- Closes the round recess over a robot arm's elbow screws, and guides one servo lead into it.
- Datum: centre of the recess floor, z = 0.
- Recess: Ø33 mm, 11.4 mm deep. The cap should end level with its rim.
- On the floor: two screw heads with Ø6 mm washers at x = ±7. At the centre, the elbow screw is sunk in a Ø7 mm hole, its head 2.2 mm below the floor. All three must stay free.
- A lead channel, 18 mm wide and 9.2 mm high, opens in the wall on the −x side.
- Fixing: a 2 mm tapping screw comes radially through the wall at +y, 4.7 mm above the floor, and projects 5.7 mm into the recess.
- The lead's plug, 7.8 × 2.6 mm in section, is threaded through the cap before it is closed.
- Load: handling only. Technicians remove it to reach the elbow screw.
- Indoors, 100 a year.

The cap is a 2 mm PLA disc, Ø32.4 mm, which leaves 0.3 mm all round in the recess. It is printed with its outer face on the bed, so that everything behind it stands upright without support.

The side screw needs something to bite. A lug 6 mm wide reaches down to the floor and 7 mm in from the wall, with a 1.6 mm pilot hole. Its outer face has the recess's own radius, so the screw draws it flat against the wall.

Two 4 mm feet on the other side, 13 mm from the centre, stand on the floor with the lug. The three together set the outer face level with the rim. All of them stay outside the washers.

The plug measures 8.2 mm across its corners, so the centre hole is 8.5 mm. Its outer edge is countersunk by 0.5 mm where the lead bends over it.

The model, in FreeCAD:

```python
"""Elbow cap. Goes on last, from outside, over the threaded lead. z = 0 is the floor of the upper arm's recess."""

import math

import FreeCAD as App
import Part
from FreeCAD import Vector

FIT = 0.3  # between printed faces that pass
LEAD_IN = 0.5
SMALL_PILOT = 1.6
END_R = 21
HEAD_T = 16
RECESS_R = 16.5
RECESS_FLOOR = 4.6
CAP_T, CAP_HOLE = 2, 8.5
CAP_FOOT_D = 4
CAP_FOOT_R = 13
CAP_LUG = (7, 6)
CAP_SCREW = Vector(0, END_R, (HEAD_T - CAP_T - RECESS_FLOOR) / 2)  # on the arm's outer edge at +y, halfway between the recess's floor and the disc

top = HEAD_T - RECESS_FLOOR
reach, width = CAP_LUG
disc = Part.makeCylinder(RECESS_R - FIT, CAP_T, Vector(0, 0, top - CAP_T))
disc = disc.makeChamfer(FIT, [e for e in disc.Edges if e.BoundBox.ZMax < top - CAP_T / 2])

# a lug that the screw draws against the wall, and two feet
lug = Part.makeBox(width, 2 * reach, top - CAP_T, Vector(-width / 2, RECESS_R - reach, 0))
lug = lug.common(Part.makeCylinder(RECESS_R, top - CAP_T))
feet = []
for angle in (225, 315):
    a = math.radians(angle)
    foot_at = Vector(CAP_FOOT_R * math.cos(a), CAP_FOOT_R * math.sin(a), 0)
    feet.append(Part.makeCylinder(CAP_FOOT_D / 2, top - CAP_T, foot_at))
cap = disc.multiFuse([lug] + feet).removeSplitter()

cap = cap.cut(Part.makeCylinder(SMALL_PILOT / 2, END_R - RECESS_R + reach, CAP_SCREW, Vector(0, -1, 0)))
cap = cap.cut(Part.makeCylinder(CAP_HOLE / 2, top))
cap = cap.cut(Part.makeCone(CAP_HOLE / 2, CAP_HOLE / 2 + LEAD_IN, LEAD_IN, Vector(0, 0, top - LEAD_IN)))

result = cap
Part.show(result)
```
